Machine builders fit two limit sensors and a home sensor to our linear module and want to slide each one to its place, anywhere along the middle 220 mm of the rail, before fixing it. Give them something to fix to along the rail's flat side.

The rail is 300 mm long. It has three M2 threads, 4.2 mm deep, in that side, 6.5 mm above the bed and 15, 150 and 285 mm from one end. A wall is screwed flat against each end of the rail and stands 2.5 mm out past that side. The sensors are held by M3 screws in square nuts to DIN 562, 5.5 mm square and 1.8 thick. The nuts must go in with the module assembled and both rail ends closed, and must slide past whatever holds your part. Above it, a moving saddle passes 19.5 mm over the bed. The sensors weigh a few grams, and the air is dry. 900 a year.

A constant slot along 299 mm is an extrusion, here in 6063-T6, sawn to length and left bare. The section is 8 × 4.6 mm: a 1.6 mm web on the rail, a slot 6 × 2 mm, and 1 mm lips with a 4.2 mm mouth. A 5.5 mm nut slides in the slot but can't turn, and an M3 screw passes the mouth freely.

Three countersunk M2 screws hold the track. Their heads are 1.25 mm high and sink into the web, so nuts slide over them.

Since both ends are closed, the lips are cut away for 7.5 mm over each outer screw. The nuts go in there, and the screws too. The middle screw's 4.5 mm head wouldn't pass the mouth, so a 4.7 mm hole opens the lips for it. Between the two gaps the slot runs on for 262 mm, more than the 220 mm asked for.

The track is 299 mm long and ends 0.5 mm short of each end wall. At the rail's full 300 mm it would have no play between the walls, and one sawn even slightly too long would hold a wall off the rail. The outer screws, 15 mm from the rail's ends, are thus 14.5 mm from the track's.

The model, in CadQuery:

```python
"""Sensor track."""

import cadquery as cq

CLEAR = {2: 2.4, 2.5: 2.9, 3: 3.4, 4: 4.5}
RAIL_L = 300
TRACK_PLAY = 0.5  # at each end, so that a track sawn a little long doesn't hold a wall off the rail
TRACK_H, TRACK_T, TRACK_Z = 8, 4.6, 6.5
TRACK_WEB, TRACK_WALL, TRACK_MOUTH = 1.6, 1, 4.2
TRACK_SCREW_X = (15, RAIL_L / 2, RAIL_L - 15)
TRACK_SINK_D, TRACK_ACCESS_D = 4.5, 4.7  # the heads pass the lips and lie flush with the slot's floor
ENTRY_L, ENTRY_R = 7.5, 1.5  # the nuts go in through a gap in the lips over each outer screw, beyond the stroke
ENTRY_X = TRACK_SCREW_X[::2]


def track_outline():
    """In y and z, from the middle of the face that lies on the rail."""
    h, lip = TRACK_H / 2, TRACK_T - TRACK_WALL
    half = [(0, h), (-TRACK_T, h), (-TRACK_T, TRACK_MOUTH / 2), (-lip, TRACK_MOUTH / 2), (-lip, h - TRACK_WALL), (-TRACK_WEB, h - TRACK_WALL)]
    return half + [(y, -z) for y, z in reversed(half)]


entries = (
    cq.Sketch()
    .push([(x, 0) for x in ENTRY_X])
    .rect(ENTRY_L, TRACK_H - 2 * TRACK_WALL)
    .reset()
    .vertices()
    .fillet(ENTRY_R)
)

track = (
    cq.Workplane("YZ", origin=(TRACK_PLAY, 0, TRACK_Z))
    .polyline(track_outline())
    .close()
    .extrude(RAIL_L - 2 * TRACK_PLAY)
)

floor = cq.Workplane("XZ", origin=(0, -TRACK_WEB, TRACK_Z))
track = (
    track.cut(floor.placeSketch(entries).extrude(TRACK_T))
    .cut(floor.center(TRACK_SCREW_X[1], 0).circle(TRACK_ACCESS_D / 2).extrude(TRACK_T))
    .copyWorkplane(cq.Workplane("XZ", origin=(0, -TRACK_WEB, TRACK_Z)))
    .pushPoints([(x, 0) for x in TRACK_SCREW_X])
    .cskHole(CLEAR[2], TRACK_SINK_D, 90, depth=TRACK_WEB)
)

result = track
```
